The left side of a tracked pool robot, seen from the front, needs a structure that carries both track wheels and covers the drive gears. Measure outboard from the hull's side face, lengthwise from midway between the axles (rear positive), and up from the ground. The axles are at ±175, height 41.5; their 25 mm bushes are flanged on the inboard side, at 13.9 outboard. The track pulls each axle inward with 140 N, centred 44 outboard, and its inner edge is at 27. The hull offers screw bosses ending at 13 outboard, at (−127, 86), (0, 86), (127, 86), (−90, 30) and (27, 30). A 6 mm gear pin at (116.4, 44.9) needs its outer end held, and the pinion at (72, 58) must stay reachable. A gear guard, its outer face at 0 outboard, needs three small screw bosses at (143, 14), (150, 77) and (188, 82). The track cover comes with 11 mm posts at (±120, 61) and with lugs at ±117, whose undersides are at height 13 and are screwed from below at 18.5 outboard. The hull's floor, its underside at height 10, offers one small screw at 77 lengthwise, 5.5 inboard. The hull's upper front corner is cut back 28 mm and must be closed. It works in pool water and sun; 30,000 a year.

The track's pull acts 44 mm out while the hull ends at 0, so the bearings should reach out toward the load. I mould a shallow ASA tray with a 3 mm face at 24 mm and let two hubs stand through it to 41 mm, inside the wheels. The pull is then only 3 mm beyond the hub's end. Four ribs brace each hub against the face.

The bushes go in from the inboard side, so their flanges take outward thrust, and two keyways stop them turning. The face dips to the five hull bosses in cups, which keep the screw heads clear of the track. A boss with four gussets holds the gear pin, and its closed bore keeps the pin from walking out. A 67 mm round rebate over the pinion takes a hatch.

A wing wraps round the front corner to close the gap to the hull. Slots along the bottom let water and grit out. Everything but a few openings draws along the line of the axles, outboard or inboard. ASA stands the sun without paint.

The part in build123d (millimetres):

```python
"""Left frame, as seen from the front.

X runs across from the robot's middle: the hull's side face is at X = -150, and outboard is toward -X.
Y runs to the rear from midway between the axles, Z up from the ground. The frame is drawn on the +X side and mirrored.
"""

import functools
import math
from build123d import *

WALL, DRAFT = 2.5, 0.6
BOSS = 8.6
CLEAR = 4.6
SMALL_BOSS = 6
SMALL_PILOT = 2.4
AXLE_Y, AXLE_Z = 175, 41.5
MOTOR_Y, MOTOR_Z = 72, 58
SIDE_X = 150
FLOOR_Z = 10
FLOOR_LUG = (144.5, 77)
FRAME_X, FRAME_WALL, FRAME_BOTTOM, FRAME_SEAT_X = 174, 3, 4, 163
FRAME_OUTLINE = [(-213, FRAME_BOTTOM, 37), (213, FRAME_BOTTOM, 37), (213, 90, 76), (142, 126.3, 35), (-213, 100.3, 62)]
FRAME_WING = [(SIDE_X, -203, 0), (147, -180, 16), (122.7, -177), (122.7, -169), (135, -138), (SIDE_X, -84)]
FRAME_PLUGS = [(y, 86) for y in (-127, 0, 127)]
FRAME_SCREWS = FRAME_PLUGS + [(-90, 30), (27, 30)]
FRAME_DRAINS = (-168, -146, -88, -63, -36, -3, 33)
PLUG_D, HATCH_D, HATCH_SCREWS = 11, 67, [(MOTOR_Y + s * 16, MOTOR_Z - 22) for s in (-1, 1)]
HUB_X = 163.9
HUB_END = 191
HUB_BORE = 25
GUARD_SCREWS = [(143, 14), (150, 77), (188, 82)]
MODULE = 2.5
GEAR_X = 152
GEAR_FACE = 8
PINION_TEETH, IDLER_TEETH, GEAR_TEETH = 12, 25, 22
IDLER_PIN_D, IDLER_PIN_L, IDLER_PIN_X = 6, 24, 147.5                # ISO 2338
COVER_LUG_X = 168.5
COVER_LUG_Y = 117
COVER_LUG_Z = 13
COVER_POST = (120, 61)
ADD = Mode.ADD
CUT = Mode.SUBTRACT
APART = Mode.PRIVATE
UP = (0, 0, 1)
SIDES = (1, -1)


def tan(degrees):
    return math.tan(math.radians(degrees))


def polar(r, degrees):
    return r * math.cos(math.radians(degrees)), r * math.sin(math.radians(degrees))


def level(z):
    """Sketch plane for (x, y); depths run up."""
    return Plane.XY.offset(z)


def across(x):
    """Sketch plane for (y, z); depths run toward +X."""
    return Plane.YZ.offset(x)


def spot(x, y, z, way=UP):
    """A place whose own Z points along way."""
    return Plane((x, y, z), x_dir=(0, 1, 0) if way[0] else (1, 0, 0), z_dir=way).location


def box(u0, u1, v0, v1, r=0):
    return [(u0, v0, r), (u1, v0, r), (u1, v1, r), (u0, v1, r)]


def oblong(w, h, r=0, u=0, v=0):
    return box(u - w / 2, u + w / 2, v - h / 2, v + h / 2, r)


def moved_in(corners, inset):
    """The corners (u, v, radius) with each side moved in; inset is one size, or one for each side."""
    points, count = [Vector(c[0], c[1]) for c in corners], len(corners)
    insets = inset if isinstance(inset, list) else [inset] * count
    hand = math.copysign(1, sum(points[k - 1].cross(points[k]).Z for k in range(count)))
    normals = [Vector(0, 0, hand).cross(points[(k + 1) % count] - points[k]).normalized() for k in range(count)]
    result = []
    for k, corner in enumerate(corners):
        a, b, p, q = normals[k - 1], normals[k], insets[k - 1], insets[k]
        bend, r = a.cross(b).Z, corner[2] if len(corner) > 2 else 0
        shift = Vector(p * b.Y - q * a.Y, q * a.X - p * b.X) / bend if abs(bend) > 1e-6 else a * p
        result.append((corner[0] + shift.X, corner[1] + shift.Y, r and max(r - math.copysign(1, bend * hand) * (p + q) / 2, 0.3)))
    return result


def sketch(corners, plane=Plane.XY, inset=0):
    """A face through corners (u, v) or (u, v, radius)."""
    corners = moved_in(corners, inset)
    points, runs, edges = [Vector(c[0], c[1]) for c in corners], [], []
    for k, (_, _, r) in enumerate(corners):
        here = points[k]
        back, on = (points[k - 1] - here).normalized(), (points[(k + 1) % len(points)] - here).normalized()
        half = math.radians(back.get_angle(on)) / 2
        runs.append([here + back * (r / math.tan(half)), here + (back + on).normalized() * (r / math.sin(half) - r), here + on * (r / math.tan(half))] if r else [here])
    for run, following in zip(runs, runs[1:] + runs[:1]):
        if len(run) == 3:
            edges.append(Edge.make_three_point_arc(*run))
        if (following[0] - run[-1]).length > 1e-4:
            edges.append(Edge.make_line(run[-1], following[0]))
    return plane * Face(Wire(edges))


def pad(corners, plane, depth, draft=0, inset=0, mode=ADD):
    """The outline drawn out by depth; with draft it narrows on the way."""
    if not draft:
        return extrude(sketch(corners, plane, inset), abs(depth), dir=plane.z_dir * math.copysign(1, depth), mode=mode)
    return loft([sketch(corners, plane, inset), sketch(corners, plane.offset(depth), inset + abs(depth) * tan(draft))], ruled=True, mode=mode)


def pocket(corners, plane, depth, draft=0, inset=0):
    return pad(corners, plane, depth, draft, inset, CUT)


def tool(corners, plane, depth, draft=0, inset=0):
    """A pad kept apart, to be patterned or trimmed before it is used."""
    return pad(corners, plane, depth, draft, inset, APART)


def layers(corners, plane, steps, mode=ADD):
    """The outline through several (depth, inset)."""
    return loft([sketch(corners, plane.offset(depth), inset) for depth, inset in steps], ruled=True, mode=mode)


def turned(profile):
    """The corners (radius, z) revolved about Z."""
    return revolve(sketch(profile, Plane.XZ), Axis.Z, mode=APART)


def peg(d, length, draft=DRAFT, lead=0):
    """A round of diameter d at its root, narrowing along Z; lead chamfers its tip."""
    tip = d / 2 - length * tan(draft)
    return turned([(0, 0), (d / 2, 0), *([(tip, length - lead), (tip - lead, length)] if lead else [(tip, length)]), (0, length)])


def stud(d, length, draft=DRAFT):
    """A round of diameter d at its free end, widening along Z toward the wall that it stands on."""
    return peg(d, length, -draft)


def pilot(d, depth):
    """A cored hole with a lead-in at its mouth."""
    return turned([(0, 0), (d / 2 + 0.4, 0), (d / 2, 0.4), (d / 2 - depth * tan(DRAFT), depth), (0, depth)])


def pattern(feature, places, mode=ADD):
    add([place * feature for place in places], mode=mode)


def rib(corners, plane, thickness, draft=DRAFT, tip=None):
    """A rib drawn as an outline on the plane, thinning toward the end of the sketch's v that tip names (+1 or -1)."""
    us, vs = [c[0] for c in corners], [c[1] for c in corners]
    root, end = (min(vs), max(vs)) if tip > 0 else (max(vs), min(vs))
    half = thickness / 2 + abs(end - root) * tan(draft)
    wedge = [(-half, root - tip), (half, root - tip), (thickness / 2, end + tip), (-thickness / 2, end + tip)]
    section = Plane(plane.from_local_coords((min(us) - 1, 0)), x_dir=-plane.z_dir, z_dir=plane.x_dir)
    return tool(corners, plane.offset(-half - 1), 2 * half + 2) & tool(wedge, section, max(us) - min(us) + 2)


def idler_place():
    """The idler meshes with both pinion and axle gear, below the line between them."""
    a, b = MODULE * (PINION_TEETH + IDLER_TEETH) / 2, MODULE * (IDLER_TEETH + GEAR_TEETH) / 2
    span, slope = math.hypot(AXLE_Y - MOTOR_Y, AXLE_Z - MOTOR_Z), math.degrees(math.atan2(AXLE_Z - MOTOR_Z, AXLE_Y - MOTOR_Y))
    dy, dz = polar(a, slope - math.degrees(math.acos((a * a + span * span - b * b) / (2 * a * span))))
    return MOTOR_Y + dy, MOTOR_Z + dz


IDLER_Y, IDLER_Z = idler_place()


def frame_drains():
    slot = oblong(6, 12, 2.5, 161)
    return [Pos(0, y) * tool(slot, level(FRAME_BOTTOM - 1), 5.5, 1) for y in FRAME_DRAINS] + [spot(COVER_LUG_X, e * COVER_LUG_Y, COVER_LUG_Z - WALL) * peg(CLEAR, WALL) for e in SIDES]


def frame_room():
    inner = FRAME_X - FRAME_WALL
    return layers(FRAME_OUTLINE, across(0), [(115, 2.6), (inner - 1.2, FRAME_WALL + 0.25), (inner, FRAME_WALL + 1.5)], APART)


@functools.cache
def make_right_frame():
    inner, outward, inward = FRAME_X - FRAME_WALL, (1, 0, 0), (-1, 0, 0)
    with BuildPart() as frame:
        layers(FRAME_OUTLINE, across(0), [(SIDE_X, 0), (inner, 0.25), (FRAME_X, 3.25)])
        add(tool(FRAME_OUTLINE, across(SIDE_X), -32, DRAFT) & tool(FRAME_WING, level(75), 50))
        add(frame_room(), mode=CUT)
        pocket([(-150, 112), (-91, 97), (143, 97, 24), (170, 140), (-150, 140)], across(FRAME_X), -0.9, 45)
        # hubs for the wheel bushes, which go in from the inside, with two keyways and ribs
        for e in SIDES:
            hub = spot(0, e * AXLE_Y, AXLE_Z, outward)
            add(hub * turned([(0, HUB_X), (15.5, HUB_X), (15.7, FRAME_X - 1.5), (15.5, HUB_END), (0, HUB_END)]))
            pattern(tool(box(14, 35.5, -0.9, 0.9), level(inner + 1), HUB_X - inner, DRAFT), [hub * Rot(0, 0, a) for a in (45, 135, 225, 315)])
            add(hub * turned([(0, HUB_X), (HUB_BORE / 2 + 0.5, HUB_X), (HUB_BORE / 2, HUB_X + 0.5), (HUB_BORE / 2 - 0.28, HUB_END), (0, HUB_END)]), mode=CUT)
            add(hub * tool(oblong(34, 4.3), level(HUB_X), 3, 1), mode=CUT)
        # cups for the screws; each sits on a boss of the chassis
        cups = [spot(FRAME_X, y, z, inward) for y, z in FRAME_SCREWS]
        depth = FRAME_X - FRAME_SEAT_X
        pattern(Pos(0, 0, 1) * peg(PLUG_D + 2 * WALL, depth + 0.5, 1), cups)
        pattern(peg(PLUG_D, depth - WALL) + peg(CLEAR, depth + 1) + Pos(0, 0, depth) * stud(BOSS + 0.3, 2, 10), cups, CUT)
        # a boss with gussets for the idler's pin, and three for the gear guard
        reach = FRAME_X - GEAR_X - GEAR_FACE - 1
        post = spot(FRAME_X, IDLER_Y, IDLER_Z, inward)
        add(post * Pos(0, 0, 2) * peg(IDLER_PIN_D + 6, reach - 2))
        pattern(rib([(4.5, 2), (20, 2), (20, 4), (4.5, reach - 1.5)], Plane.XZ, 1.8, tip=1), [post * Rot(0, 0, -a) for a in (25, 105, 240, 320)])
        bore, floor = IDLER_PIN_D / 2 - 0.04, FRAME_X - IDLER_PIN_X - IDLER_PIN_L
        add(post * turned([(0, floor), (bore, floor), (bore, reach - 0.4), (bore + 0.4, reach), (0, reach)]), mode=CUT)
        guard = [spot(SIDE_X, y, z, outward) for y, z in GUARD_SCREWS]
        pattern(stud(SMALL_BOSS, inner - SIDE_X + 1), guard)
        pattern(pilot(SMALL_PILOT, inner - SIDE_X - 1), guard, CUT)
        # a slotted lug under the chassis' floor
        x, y = FLOOR_LUG
        pad(box(y - 5, y + 5, FLOOR_Z - WALL, FLOOR_Z), across(SIDE_X), x - 4 - SIDE_X, DRAFT)
        pad(box(y - 5, y + 5, FRAME_BOTTOM + 1, FLOOR_Z), across(SIDE_X), inner - SIDE_X + 0.1, -DRAFT)
        pocket([(x - 5, y - 1.75), (x + 1.6, y - 1.6, 1.5), (x + 1.6, y + 1.6, 1.5), (x - 5, y + 1.75)], level(FLOOR_Z), -WALL)
        # rebate for the pinion's hatch
        hatch = spot(FRAME_X, MOTOR_Y, MOTOR_Z, inward)
        add(hatch * Pos(0, 0, 1) * peg(HATCH_D + 5, 4, 1))
        add(hatch * (peg(HATCH_D, WALL, 2) + peg(HATCH_D - 9, 5, 2)), mode=CUT)
        bosses = [spot(FRAME_X - WALL, y, z, inward) for y, z in HATCH_SCREWS]
        pattern(peg(SMALL_BOSS + 1, 9), bosses)
        pattern(pilot(SMALL_PILOT, 9), bosses, CUT)
        # sockets for the track cover, and notches for the screws that hold it from below
        for e in SIDES:
            y = e * COVER_LUG_Y
            pad(box(y - 7.5, y + 7.5, FRAME_BOTTOM + 1, COVER_LUG_Z), across(inner), 161 - inner)
            pocket(box(y - 5, y + 5, FRAME_BOTTOM - 1, COVER_LUG_Z - WALL + 0.2), across(FRAME_X), 163.5 - FRAME_X, 1)
            pocket(box(y - 5.3, y + 5.3, COVER_LUG_Z, COVER_LUG_Z + 12.6), across(FRAME_X), -FRAME_WALL)
            add(spot(FRAME_X, e * COVER_POST[0], COVER_POST[1], inward) * pilot(11.4, FRAME_WALL), mode=CUT)
        add(frame_drains(), mode=CUT)
    return frame.part


@functools.cache
def make_left_frame():
    with BuildPart() as frame:
        add(make_right_frame().mirror(Plane.YZ))
    return frame.part


result = make_left_frame()
```
